Design the rear closure of a stepper motor, 20,000 a year. It holds the rear bearing, anchors the motor's long screws, lets the leads out and keeps dust out.

Datum: the stator's rear face, outward.
- Stator: 86 mm square with 14 mm corner recesses, bore Ø52 in eight poles, one on +x and then every 45°. The rotor ends 3.3 mm inside, or up to 1.7 mm nearer at worst.
- Bearing: 35 × 11 mm, from 0.5 to 11.5 mm; it must slide. Behind it lie a wave washer, 1.5 mm fitted, and a 0.5 mm shim, both Ø34.5. They push with up to 135 N.
- Shaft end: 12 mm.
- Four M4 screws at (38, 24) mm, repeated every 90°, arrive from the stator and reach 6.7 mm.
- Coil ends and a ring board: inside an octagon 78 mm across flats, board bore Ø55, highest point 13.3 mm.
- Lead exit on +x: a rubber plug, 19.6 mm wide inside 41.6 mm from the axis and 15.6 mm wide from there through the wall, inserted from the stator side. These are its sizes at the stator's face; from there its sides and step taper inward by 2.7°. It seals by a squeeze of 0.3 mm on each of these faces.

The radial load is 27 N plus magnetic pull. The rotor's air gap is 0.1 mm.

Everything enters from the stator side, so this is a simple open-and-shut die casting in A380, with one turning set-up on that same side. Bearing seat, 35.01 mm, and spigot, 51.98 mm, are cut together, which protects the 0.1 mm air gap.

The spigot is only 1.4 mm long. It clears the nominal rotor by 1.9 mm and the worst one by 0.2 mm. It is formed by the tips of eight ribs on the bearing boss, and these pass through the board's Ø55 bore.

Bearing, washer and shim add up to a seat floor at 13.5 mm. A shallow relief in its middle lets the boring tool run out. The hollow is 14 mm deep and clears the highest point by 0.7 mm, with a closed 2 mm wall behind it.

The M4 threads are 10 mm long for 6.7 mm of screw. A cored Ø5 hole from outside lets the tap run out. The rebated notch for the rubber plug opens toward the stator and needs no slide in the die. It is 19 and 15 mm wide at the stator's face and has the plug's 2.7° taper, which squeezes the plug by 0.3 mm a side over the whole depth.

CAD program (CadQuery, mm):

```python
"""Rear bell."""

from math import cos, radians, sin, tan
import cadquery as cq

FRAME = 86
FRONT_LENGTH, STACK_LENGTH, REAR_LENGTH = 17, 80, 16
CORNER_RECESS, RECESS_RADIUS, EDGE_RADIUS = 14, 6, 3
TIE_AT, TIE_HOLE = (38, 24), 4.5
EDGE_BREAK = 0.8
DRAFT_OUT, DRAFT_IN, DRAFT_PIN = 1.2, 2.7, 2
REAR_WALL = 2
CAST_FILLET = 1
LEAD_IN = 0.3
ROOM_APOTHEM = 39.8
ROOM_RADIUS = 5
BOSS_D, RIB_WIDTH, RIB_REACH = 42.6, 5.8, 27.2
SPIGOT_D = 51.98
SPIGOT_RELIEF = 0.5
REAR_SPIGOT = 1.4
SEAT_D = 35.01
SPARE_DEPTH = 12
REAR_RELIEF_D, REAR_RELIEF_DEPTH = 24, 0.6
THREAD_D = 4
THREAD_LENGTH = 10
THREAD_RUNOUT_D = 5
NOTCH_WIDTH, REBATE_WIDTH, REBATE_AT = 15, 19, 41.3
POLES = 8
BEARING_WIDTH = 11
BEARING_SPAN = 81
WAVE_FITTED = 1.5
SHIM_THICK = 0.5  # a steel seat for the wave washer
STACK_FRONT = -FRONT_LENGTH
STACK_REAR = STACK_FRONT - STACK_LENGTH
FRONT_BEARING = STACK_FRONT + (BEARING_SPAN - STACK_LENGTH) / 2
REAR_BEARING = FRONT_BEARING - BEARING_SPAN - BEARING_WIDTH
REAR_FLOOR = REAR_LENGTH - REAR_WALL
REAR_SEAT_FLOOR = STACK_REAR - REAR_BEARING + WAVE_FITTED + SHIM_THICK


def turned(point, degrees):
    """A point of the cross-section, turned about the shaft."""
    c, s = cos(radians(degrees)), sin(radians(degrees))
    return (point[0] * c - point[1] * s, point[0] * s + point[1] * c)


def slope(degrees):
    return tan(radians(degrees))


POLE_ANGLES = [k * 360 / POLES for k in range(POLES)]
HALF_POLE = 180 / POLES
TIE_POINTS = [turned(TIE_AT, 90 * k) for k in range(4)]
MIRRORED_TIE_POINTS = [(x, -y) for x, y in TIE_POINTS]
FRONT_TIES, REAR_TIES = MIRRORED_TIE_POINTS, TIE_POINTS  # the screws come at REAR_TIES, and FRONT_TIES are the spare places; z runs outward from the stack


def frame_corners():
    """Corners (x, y, radius) of the square frame with its four recesses."""
    side, step = FRAME / 2, FRAME / 2 - CORNER_RECESS
    quarter = [(side, step, EDGE_RADIUS), (step, step, RECESS_RADIUS), (step, side, EDGE_RADIUS)]
    return [(*turned((x, y), 90 * k), radius) for k in range(4) for x, y, radius in quarter]


def outline(corners):
    """A sketch through corners (x, y, radius)."""
    points = [(x, y) for x, y, _ in corners]
    sketch = cq.Sketch().polygon(points + points[:1])
    for size in sorted({radius for _, _, radius in corners if radius}):
        spots = [cq.Vector(x, y) for x, y, radius in corners if radius == size]
        sketch = (
            sketch.reset()
            .vertices()
            .filter(lambda v: any((v.Center() - spot).Length < 1e-4 for spot in spots))
            .fillet(size)
        )
    return sketch.reset()


def octagon(apothem, radius):
    return outline([(*turned((apothem / cos(radians(HALF_POLE)), 0), angle + HALF_POLE), radius) for angle in POLE_ANGLES])


def coil_room(floor):
    """The hollow of a bell, which takes the coil ends. Its floor's edge is rounded."""
    return (
        cq.Workplane("XY")
        .placeSketch(octagon(ROOM_APOTHEM, ROOM_RADIUS))
        .extrude(floor, taper=DRAFT_IN)
        .faces(">Z")
        .edges()
        .fillet(CAST_FILLET)
    )


def bearing_boss(floor, spigot_height):
    """A boss with one rib under each pole, standing on a bell's floor; the ribs' tips become the spigot."""
    foot = (
        cq.Sketch()
        .circle(BOSS_D / 2)
        .parray(RIB_REACH, 0, 360, POLES)
        .rect(RIB_REACH, RIB_WIDTH)
        .reset()
        .clean()
        .circle(RIB_REACH, mode="i")
        .clean()
        .vertices()
        .filter(lambda v: abs(v.Center().y) > 1e-6)
        .fillet(1.2 * CAST_FILLET)
        .reset()
    )
    return (
        cq.Workplane("XY", origin=(0, 0, floor))
        .placeSketch(foot)
        .extrude(-(floor + spigot_height), taper=DRAFT_IN)
    )


def tapered_pin(diameter, length, draft=DRAFT_PIN):
    """A core pin standing on z = 0."""
    return cq.Solid.makeCone(diameter / 2, diameter / 2 - length * slope(draft), length)


def hollowed(block, floor, spigot_height, spare_points):
    """A bell's block with its coil room, its ribbed boss and a cored pocket at each spare screw place."""
    pin = tapered_pin(TIE_HOLE, SPARE_DEPTH)
    pockets = cq.Workplane("XY").pushPoints(spare_points).eachpoint(lambda loc: pin.moved(loc))

    def is_root(edge):
        middle = edge.positionAt(0.5)
        return abs(edge.Center().z - floor) < 0.01 and cq.Vector(middle.x, middle.y).Length < RIB_REACH + 0.01

    return (
        block.cut(coil_room(floor))
        .union(bearing_boss(floor, spigot_height))
        .edges()
        .filter(is_root)
        .fillet(0.8 * CAST_FILLET)
        .cut(pockets)
    )


def seat_and_spigot(seat_floor, spigot_height):
    """What the lathe takes from a boss: the bearing seat and the spigot, each with a lead-in."""
    tip, seat, spigot, outside = -spigot_height, SEAT_D / 2, SPIGOT_D / 2, RIB_REACH + 1
    return (
        cq.Workplane("XZ")
        .polyline([(0, tip), (seat + 2 * LEAD_IN, tip), (seat, tip + 2 * LEAD_IN), (seat, seat_floor), (0, seat_floor)])
        .close()
        .polyline([(spigot - LEAD_IN, tip), (outside, tip), (outside, SPIGOT_RELIEF), (spigot, SPIGOT_RELIEF), (spigot, tip + LEAD_IN)])
        .close()
        .revolve(360, (0, 0, 0), (0, 1, 0))
    )


def rear_block():
    """The frame's outline, drafted from the stack face."""
    return (
        cq.Workplane("XY")
        .placeSketch(outline(frame_corners()))
        .extrude(REAR_LENGTH, taper=DRAFT_OUT)
        .faces(">Z")
        .edges()
        .fillet(EDGE_BREAK)
    )


def lead_notch():
    """The rebated notch in the bell's wall on +x."""
    inner, outer, notch, rebate = ROOM_APOTHEM - 4, FRAME / 2 + 2, NOTCH_WIDTH / 2, REBATE_WIDTH / 2
    lower = [(inner, -rebate, 0), (REBATE_AT, -rebate, CAST_FILLET), (REBATE_AT, -notch, CAST_FILLET / 2), (outer, -notch, 0)]
    corners = lower + [(x, -y, radius) for x, y, radius in reversed(lower)]
    return cq.Workplane("XY").placeSketch(outline(corners)).extrude(REAR_FLOOR, taper=DRAFT_IN)


relief = tapered_pin(REAR_RELIEF_D, REAR_RELIEF_DEPTH, 45).moved(cq.Location((0, 0, REAR_SEAT_FLOOR)))
runout = tapered_pin(THREAD_RUNOUT_D, REAR_LENGTH - THREAD_LENGTH).moved(cq.Location((0, 0, REAR_LENGTH), (1, 0, 0), 180))
ties = cq.Workplane("XY").pushPoints(REAR_TIES)

bell = (
    hollowed(rear_block(), REAR_FLOOR, REAR_SPIGOT, FRONT_TIES)
    .cut(lead_notch())
    .cut(seat_and_spigot(REAR_SEAT_FLOOR, REAR_SPIGOT))
    .cut(cq.Workplane(obj=relief))  # the boring tool runs out in this
    .cut(ties.eachpoint(lambda loc: runout.moved(loc)))  # the tap runs out in these
    .cut(ties.circle(THREAD_D / 2).extrude(THREAD_LENGTH))  # M4
)

result = bell
```
